- Connects a servo motor's plain shaft to a reducer's sun gear.
- Datum: the end toward the sun; distances run toward the motor.
- Sun shank: 10.535 mm, 15.5 long, pressed in and bonded.
- Bearing: bore 20, at 16 to 25, held both ways against 415 N rated, 1,250 in a stop; 1 mm shim and 20 mm circlip on the sun side.
- Seal lip: 22 mm, at 25.5 to 30.5.
- Motor shaft: 14 h6, tip at 22, must come out again undamaged.
- A collar, bore 17, squeezes from two opposite sides at 39.5 to 48.5 with 22 kN. A 2 mm pin at 44 keeps it in place.
- An 18 mm opening surrounds the hub from 5 to 10.5. The motor's pilot stands at 49.
- 12.4 N m rated, 37 in a stop, up to 3,000 rpm.
- 1,500 a year.

One 42CrMo4 turning holds sun, bearing, seal and motor shaft on a single axis; both bores, the bearing seat and the seal track are ground in one holding.

The nose is 17 mm, small enough for the 18 mm opening, and leaves 3.2 mm of wall round the pressed shank. Behind it the 20 mm seat ends at the 22 mm seal track, which serves as the bearing's shoulder and is hardened for the lip. A circlip groove takes the thrust the other way.

At the motor end, one 1 mm slit through both walls makes two jaws. Their wall is 1.5 mm under the collar, so they bend onto the shaft and take up little of its force. The slit is 14 mm long, reaches past the collar and stops 3.5 mm short of the seal track.

The 14 mm bore is 28 deep and leaves 1.5 mm beyond the shaft's tip. A 2.2 mm hole in the jaw takes the pin.

CAD program (CadQuery, mm):

```python
"""Input hub. The end toward the sun is on z = 0, and the motor's end at z = -48.5."""

import cadquery as cq

EDGE = 0.3  # broken edge
LEAD_IN = 0.5  # chamfer of a bore or shaft end that takes another piece
RELIEF_W = 1
RELIEF_DEPTH = 0.2
FLOOR_R = 0.8  # in the corner of a blind bore
SUN_W = 16.5
RING_W = 18.5
INPUT_BORE = 20
INPUT_W = 9
IN_SEAL_D = 22
SHAFT_CLIP_T = 1.2
SHAFT_CLIP_GROOVE = 19
CLIP_PLAY = 0.1  # a groove is so much wider than its circlip, and runs on under the shim
INPUT_JOURNAL_D = INPUT_BORE + 0.008  # k5
HOUSING_L = 38
RING_FROM = 14.5
BOSS_L = 3
MESH_MID = BOSS_L + RING_FROM + RING_W / 2
SHIM_T = 1
INPUT_FROM = 10
HUB_L, HUB_NOSE_D, HUB_NOSE_L, HUB_SUN_BORE = 48.5, 17, 12, 10.5
HUB_TRACK_L, HUB_TAPER_L, HUB_WAIST_D = 6, 3, 20
MOTOR_SHAFT_D, MOTOR_BORE_DEPTH = 14, 28
HUB_SLIT_W, HUB_SLIT_L = 1, 14
COLLAR_BORE = 17
COLLAR_W = 9
COLLAR_PLAY = 0.02
JAW_HOLE_D = 2.2
HOUSING_AT = -BOSS_L
COVER_AT = HOUSING_AT - HOUSING_L
SUN_AT = -MESH_MID - SUN_W / 2
HUB_AT = SUN_AT
INPUT_BEARING_AT = COVER_AT - INPUT_FROM
HUB_SEAT_FROM = HUB_AT - INPUT_BEARING_AT
HUB_SEAT_TO = HUB_SEAT_FROM + INPUT_W
# Outlines as (diameter, z)
HUB_OUTSIDE = [
    (HUB_NOSE_D - 2 * EDGE, 0), (HUB_NOSE_D, -EDGE), (HUB_NOSE_D, -HUB_NOSE_L),
    (INPUT_JOURNAL_D - 2 * LEAD_IN, -HUB_NOSE_L), (INPUT_JOURNAL_D, -HUB_NOSE_L - LEAD_IN), (INPUT_JOURNAL_D, -HUB_SEAT_TO),
    (IN_SEAL_D, -HUB_SEAT_TO), (IN_SEAL_D, -HUB_SEAT_TO - HUB_TRACK_L), (HUB_WAIST_D, -HUB_SEAT_TO - HUB_TRACK_L - HUB_TAPER_L),
    (HUB_WAIST_D, COLLAR_W - HUB_L), (COLLAR_BORE - COLLAR_PLAY, COLLAR_W - HUB_L),
    (COLLAR_BORE - COLLAR_PLAY, EDGE - HUB_L), (COLLAR_BORE - COLLAR_PLAY - 2 * EDGE, -HUB_L)]
HUB_INSIDE = [
    (HUB_SUN_BORE + 2 * EDGE, 0), (HUB_SUN_BORE, -EDGE), (HUB_SUN_BORE, MOTOR_BORE_DEPTH - HUB_L),
    (MOTOR_SHAFT_D, MOTOR_BORE_DEPTH - HUB_L), (MOTOR_SHAFT_D, LEAD_IN - HUB_L), (MOTOR_SHAFT_D + 2 * LEAD_IN, -HUB_L)]
SHAFT_CLIP_SEAT = (SHAFT_CLIP_GROOVE, INPUT_JOURNAL_D, SHIM_T + SHAFT_CLIP_T - HUB_SEAT_FROM, SHAFT_CLIP_T + CLIP_PLAY)
HUB_RELIEF = (INPUT_BORE - 2 * RELIEF_DEPTH, INPUT_JOURNAL_D, RELIEF_W - HUB_SEAT_TO, RELIEF_W)


def half_section(outside, inside):
    """The half section of a turned piece between two outlines."""
    return cq.Workplane("XZ").polyline([(d / 2, z) for d, z in outside + inside[::-1]]).close()


def is_round_edge(edge, d, z):
    return edge.geomType() == "CIRCLE" and abs(edge.radius() - d / 2) < 1e-3 and abs(edge.Center().z - z) < 1e-3


def groove_ring(floor, lands, z, width):
    return cq.Workplane("XY", origin=(0, 0, z)).circle(lands / 2).circle(floor / 2).extrude(-width)


hub = half_section(HUB_OUTSIDE, HUB_INSIDE).revolve(360, (0, 0), (0, 1))
for groove in (SHAFT_CLIP_SEAT, HUB_RELIEF):
    hub = hub.cut(groove_ring(*groove))
hub = hub.edges().filter(lambda e: is_round_edge(e, MOTOR_SHAFT_D, MOTOR_BORE_DEPTH - HUB_L)).fillet(FLOOR_R)

# One slit through both walls makes the two jaws
slit = cq.Workplane("XY", origin=(0, 0, -HUB_L)).rect(HUB_SLIT_W, IN_SEAL_D).extrude(HUB_SLIT_L)
jaw_hole = (
    cq.Workplane("YZ", origin=(COLLAR_BORE / 2, 0, COLLAR_W / 2 - HUB_L))
    .circle(JAW_HOLE_D / 2)
    .extrude(-COLLAR_BORE / 2)
)

result = hub.cut(slit).cut(jaw_hole)
```
